This part closes a linear motor's U-shaped magnet track from below: it lies on the base's flat floor, carries 18 magnets of 34 × 14 × 5 mm at 15 mm pitch with their upper faces 8.5 mm above that floor, and returns their flux. Measured from the track's back face, the magnets lie 9 to 43 mm out, and the upper yoke rests on this part 8.5 mm up, with a 1 mm skirt hanging behind it. Everything is M3, 4 mm from the back and at 30 mm pitch along the 270 mm track: nine yoke threads from x = -130, nine bolts coming down from x = -120, and base screws passing through from -110 to 130, except at x = 10, where the bolt from above must end in this part; the rows attract with 700 N, and we build 250 tracks a year.

Flux and stiffness call for mild steel, milled and nickel-plated. The plate is 3.5 mm thick, so 5 mm magnets end at 8.5. The 700 N pull, spread over a 34 mm overhang, bends it to about 22 MPa.

At the back a rib, 8 mm wide and 8.5 high, meets the yoke. It starts 1 mm out to leave room for the skirt, and its front edge, 9 mm out, lines up the magnets.

The underside lies on the base, so nothing may stand out of it. Eighteen notches, 3.3 mm deep, take the 3 mm heads of the screws into the yoke and the nuts of the bolts. At 5.8 mm wide they also keep a 5.5 mm nut from turning. They leave 5.2 mm of rib to clamp. Base screws pass through plain 3.4 mm holes, and the bolt at x = 10 gets an M3 thread in the plate itself.

The part in build123d (millimetres):

```python
"""Yoke plate. The track's back face is at y = -24, the base's floor at z = 12.5, and x runs from the track's middle."""

from build123d import *

PITCH = {2: 0.4, 3: 0.5, 4: 0.7, 6: 1}
CLEAR = {2: 2.4, 3: 3.4, 4: 4.5, 6: 6.6}
THREAD_DEPTH = 6.5  # blind threads
FLOOR_Z = 12.5
POLE, POLES = 15, 18
TRACK_L, TRACK_H, TRACK_BACK, TRACK_FRONT = POLE * POLES, 26, -24, 19
SLOT_Z = FLOOR_Z + TRACK_H / 2
YOKE_T, SPINE_Y = 3.5, -15
MAGNET_T = 5
SLOT_H = TRACK_H - 2 * (YOKE_T + MAGNET_T)  # wide enough for a potted winding that stays under 5 A/mm2
JOINT_Y = TRACK_BACK + 1
JOINT_Z = SLOT_Z - SLOT_H / 2
TRACK_SCREW_Y, NOTCH_Y, NOTCH_W, NOTCH_DEPTH = -20, -19.2, 5.8, 3.3  # a notch also keeps a nut from turning
YOKE_TAPS, YOKE_BOLTS, YOKE_MOUNTS = ([(first - TRACK_L / 2 + 2 * POLE * k, TRACK_SCREW_Y) for k in range(POLES // 2)] for first in (5, 15, 25))
LOWER_NOTCHES = YOKE_TAPS + YOKE_BOLTS
MIDDLE_BOLT = YOKE_MOUNTS.pop(POLES // 4)  # the carriage never uncovers this screw, so it ends in the yoke plate
DOWN = (Align.CENTER, Align.CENTER, Align.MAX)


def block(x0, x1, y0, y1, z0, z1, mode=Mode.ADD):
    with Locations((x0, y0, z0)):
        Box(x1 - x0, y1 - y0, z1 - z0, align=Align.MIN, mode=mode)


def at(points, z, turn=(0, 0, 0)):
    return [Location((x, y, z), turn) for x, y in points]


def drilled(places, d, depth):
    with Locations(*places):
        Cylinder(d / 2, depth, align=DOWN, mode=Mode.SUBTRACT)


def tapped(places, m, depth=THREAD_DEPTH):
    drilled(places, m, depth)
    drilled(places, m - PITCH[m], depth + 3 * PITCH[m])


def notches(screws, z):
    with BuildSketch(Plane.XY.offset(z)) as slots, Locations(*[(x, TRACK_BACK) for x, _ in screws]):
        SlotCenterToCenter(2 * (NOTCH_Y - TRACK_BACK), NOTCH_W, rotation=90)
    extrude(slots.sketch, NOTCH_DEPTH, mode=Mode.SUBTRACT)


x = TRACK_L / 2
with BuildPart() as plate:
    block(-x, x, JOINT_Y, TRACK_FRONT, FLOOR_Z, FLOOR_Z + YOKE_T)
    block(-x, x, JOINT_Y, SPINE_Y, FLOOR_Z, JOINT_Z)
    notches(LOWER_NOTCHES, FLOOR_Z)
    drilled(at(LOWER_NOTCHES + YOKE_MOUNTS, JOINT_Z), CLEAR[3], TRACK_H)
    tapped(at([MIDDLE_BOLT], JOINT_Z), 3, TRACK_H)

result = plate.part
```
